The top of each ram in a scissor lift table is pinned between two lugs, which stand on a cross beam of the upper frame. Design the lug; all four are to be alike.

- Datum: the pin's axis. The pin is 25 mm thick.
- The beam's near face lies 75 mm from the datum. The beam's top is 11 mm below the datum and 100 mm long, and the beam is 40 mm thick.
- The lugs of a pair stand 42 mm apart, with the ram's eye between them. Their holes must line up.
- The pin's keeper plate is held by an M8 bolt, 33 mm from the datum toward the beam.
- Load per lug: 17.7 kN, half a ram at relief pressure. At lift-off it points toward the beam and 24 degrees upward. It turns to 118 degrees and falls as the table rises.
- 100,000 lifts.
- With the table down, the deck is 52 mm above the datum.
- 2000 a year.

The thrust is greatest at lift-off, and most of it then points at the beam: 17.7 kN x cos 24° = 16 kN. I therefore notched the lug over the beam's edge. That share presses the plate against the beam's face instead of pulling on a weld. The rest tries to lift and tip the lug, so a tail runs 91 mm along the beam's top and gives a long weld to hold it down.

The lug is laser-cut from 12 mm S355 plate. The pin bears on it with 17,700 / (25 x 12) = 59 N/mm². Round the hole the edge has a 28 mm radius, which leaves 15.5 mm of steel and stays 24 mm clear of the deck. From there the plate widens to about 85 mm where it meets the beam.

The pin hole is cut 3 mm small. After welding, both lugs of a pair are bored in one pass to 0.3 mm under size and then reamed, so that weld distortion can't put them out of line. Every lug has the M8 thread, so one cut shape serves all four places.

The part in CadQuery (millimetres):

```python
"""Head lug. The origin is the pin; the notch sits on the head beam's upper edge."""

import math
import cadquery as cq

HEAD_BEAM_W, HEAD_BEAM_T, HEAD_BEAM_AT = 100, 40, (333, 35)
LUG_T = 12
HEAD_LUG_R = 28
HEAD_LUG_HEEL, HEAD_LUG_CREST, HEAD_LUG_TOE = (268, 6), (349, 88), 374
HEAD_PIN = (208, 66)
CYLINDER_PIN_D = 25
FLAG_REACH = 33


def tangent(centre, radius, point, hand):
    """Where a line from the point touches the circle; hand 1 lies anticlockwise of the point."""
    a = math.atan2(point[1] - centre[1], point[0] - centre[0]) + hand * math.acos(radius / math.dist(centre, point))
    return centre[0] + radius * math.cos(a), centre[1] + radius * math.sin(a)


back, top = HEAD_BEAM_AT[0] - HEAD_BEAM_W / 2, HEAD_BEAM_AT[1] + HEAD_BEAM_T / 2
points = [(x - HEAD_PIN[0], z - HEAD_PIN[1]) for x, z in (HEAD_LUG_HEEL, (back, HEAD_LUG_HEEL[1]), (back, top), (HEAD_LUG_TOE, top), HEAD_LUG_CREST)]
below, above = tangent((0, 0), HEAD_LUG_R, points[0], -1), tangent((0, 0), HEAD_LUG_R, points[-1], 1)

result = (
    cq.Workplane("XZ")
    .polyline([below, *points, above])
    .threePointArc((-HEAD_LUG_R, 0), below)
    .close()
    .moveTo(0, 0)
    .circle(CYLINDER_PIN_D / 2)
    .moveTo(FLAG_REACH, 0)
    .circle(8 / 2)  # M8
    .extrude(LUG_T / 2, both=True)
)
```
